Cables climb both side walls of an instrument rack, and must be tied there so that they neither sag nor tangle. Design the upright support; one design serves both sides, 40 a year.

Heights count from the support's foot.

- It reaches from 0 to a steel bar at 833, and is fixed there.
- Horizontal cable trays of sheet steel are fixed to it at heights 114–130 and 654–670. They are 110 wide, and begin 142 behind the transfer arm's opening.
- Along the wall there are 406 mm free between a transfer arm's opening and the rear post.
- Behind the cable face there are 14 mm before the outer skin's folds.
- At least twelve cables run side by side, up to 13 in diameter, each tied on its own at intervals of no more than 150.
- Load: 5 kg of cable at most. Indoor air, no motion.

The load is small; the job is mostly a grid of places to tie to. A folded sheet gives that in one piece, and S235 welds to the steel bar and trays.

The sheet is 2 thick, 325 wide and 833 long. Both long edges are folded back by 12, which stiffens it and stays inside the 14 mm behind. The cable face is flat, so cables and tray ends lie against it without a step.

Seven rows of slots, 120 apart, begin 30 above the foot. Each row has 21 slots of 10 × 8 at a pitch of 15. A tie goes through two neighbouring slots and round the 5 mm web between them. That makes 20 lanes, each wide enough for a 13 mm cable. No row falls behind a tray's end.

The trays do block lanes, though: their ends stand across eight of the 20. The sheet therefore begins 75 in front of them, toward the arm's opening, so that four cables pass in front of the trays and eight behind, which makes the twelve. A sheet 250 wide, with its front edge level with theirs, would let only the eight behind climb past: four short. The 325 fit the 406 mm along the wall.

The laser cuts all 147 slots with the outline, so they need no tool of their own.

The model, in build123d:

```python
"""Riser. Its y runs upward from its middle."""

from build123d import *

TUBE = 38.1
BAY = 491
WIDTH = 3 * BAY + 4 * TUBE
BENCH_Z = 910
POST_X = [TUBE / 2 + k * (BAY + TUBE) for k in range(4)]
RACK_X = POST_X[2] - TUBE / 2  # the tall rack's left face
LACING_LEG = 22
TIE_SLOT = (8, 10)
TIE_SLOT_PITCH = 15
LACING = {"end": (TUBE, (590,)), "middle": (BAY + 2 * TUBE, (450, 590)), "left": (RACK_X + TUBE, (450, 620, 790, 1765)), "right": (WIDTH - TUBE, (560, 790, 1765))}  # x and heights of their corners
RISER_W = 325
RISER_RIM = 12
RISER_SLOTS = 21
RISER_TIES = range(940, 1700, 120)
RISER_TOP = LACING["left"][1][-1] - LACING_LEG
BOX_T = 2
CENTRE = ((0, 0),)
CUT = Mode.SUBTRACT


def sketch_plane(axis, level):
    """The sketch's coordinates are (y, z) along "x", (x, z) along "y" and (x, y) along "z"; axis may be a plane."""
    if isinstance(axis, Plane):
        return axis.offset(level), axis.z_dir
    return {"x": (Plane.YZ.offset(level), (1, 0, 0)), "y": (Plane.XZ.offset(-level), (0, 1, 0)), "z": (Plane.XY.offset(level), (0, 0, 1))}[axis]


def pad(w, h, start, end, at=CENTRE, axis="z", mode=Mode.ADD, r=0):
    plane, way = sketch_plane(axis, start)
    with BuildSketch(plane) as sketch:
        with Locations(*at):
            if r >= min(w, h) / 2:
                SlotOverall(max(w, h), min(w, h), rotation=90 * (h > w))
            elif r:
                RectangleRounded(w, h, r)
            else:
                Rectangle(w, h)
    extrude(sketch.sketch, amount=end - start, dir=way, mode=mode)


def pocket(w, h, start, end, at=CENTRE, axis="z", r=0):
    pad(w, h, start, end, at, axis, CUT, r)


def pan(w, h, t, left=0, right=0, front=0, back=0):
    """Sheet w x h overall on z = 0, with flanges of these heights folded up at an inside radius of t."""
    x0, x1 = -w / 2 + 2 * t * bool(left), w / 2 - 2 * t * bool(right)
    y0, y1 = -h / 2 + 2 * t * bool(front), h / 2 - 2 * t * bool(back)
    pad(x1 - x0, y1 - y0, 0, t, [((x0 + x1) / 2, (y0 + y1) / 2)])
    for height, edge, side, axis, start, end in ((left, x0, -1, "y", y0, y1), (right, x1, 1, "y", y0, y1), (front, y0, -1, "x", x0, x1), (back, y1, 1, "x", x0, x1)):
        if height:
            plane, way = sketch_plane(axis, start)
            with BuildSketch(plane) as fold:
                with Locations((edge, 2 * t)):
                    Circle(2 * t)
                    Circle(t, mode=CUT)
                with Locations((edge + side * t, t)):
                    Rectangle(2 * t, 2 * t, mode=Mode.INTERSECT)
                with Locations((edge + side * 1.5 * t, height / 2 + t)):
                    Rectangle(t, height - 2 * t)
            extrude(fold.sketch, amount=end - start, dir=way)


with BuildPart() as piece:
    pan(RISER_W, RISER_TOP - BENCH_Z, BOX_T, left=RISER_RIM, right=RISER_RIM)
    pocket(*TIE_SLOT[::-1], 0, BOX_T, [(TIE_SLOT_PITCH * (k - (RISER_SLOTS - 1) / 2), z - (BENCH_Z + RISER_TOP) / 2) for z in RISER_TIES for k in range(RISER_SLOTS)])

result = piece.part
```
